Two thin plastic hull panels, one above the other, meet edge to edge on a level seam in the wall of a lift duct. The gap is 1.5 mm and is filled with adhesive. We need a backing piece behind it that holds both edges in line and gives the adhesive something to grip.

With the duct's axis as datum, the wall's hidden face has a radius of 631.55 mm at the seam and leans outward above and below it, by about 1 in 33 nearest the hull's centre and up to 1 in 19 at the far end of the stretch. Measured from the direction of the hull's centre, the free stretch runs from an opening's edge at 7.3 degrees to a bulkhead's face at 58.9 degrees. The space behind the wall is damp at times. Loads are small: water and air pressure on the skins. 144 pieces a year.

This is a curved bar that must be light, stiff enough to hold two thin edges true, and easy to bond. Rigid closed-cell PET foam board of 100 kg/m3 does that and stands the damp, and laser cutting gives the curve directly from a flat sheet with no tool. PVC foam board must not take its place: under the laser it gives off hydrogen chloride.

The board is 25 mm thick and straddles the seam. After the 1.5 mm gap each panel still has 11.75 mm of height to bond to. The band is 16 mm deep.

Its inner radius is 631.75 mm, which leaves 0.2 mm for adhesive at the seam. The edge is cut square while the wall leans, so the top and bottom edges reach up to about half a millimetre into the skin's line. The foam is too rigid to yield there under hand pressure: the bar stands off by that much, and the adhesive at the seam becomes up to about 0.7 mm thick. The bar must therefore be bedded in a gap-filling adhesive paste, which can fill the 1.5 mm gap as well. The piece covers 48 degrees, which leaves a gap at the opening and at the bulkhead within the 51.6 degrees available.

The part in OpenSCAD (millimetres):

```openscad
// Panel former, drawn about the duct's axis with z = 0 on the seam.
//
// Its arc starts at +x; fitted, that end lies 10.5 degrees from the direction
// of the hull's centre, and the other at 58.5.

$fn = 720;

DUCT_R = 630;
PANEL_WALL = 1.55;
FOAM_T = 25;
SEAM_BAND = 16;

wall = DUCT_R + PANEL_WALL + 0.2;

rotate_extrude(angle = 48)
    translate([wall, -FOAM_T / 2])
        square([SEAM_BAND, FOAM_T]);
```
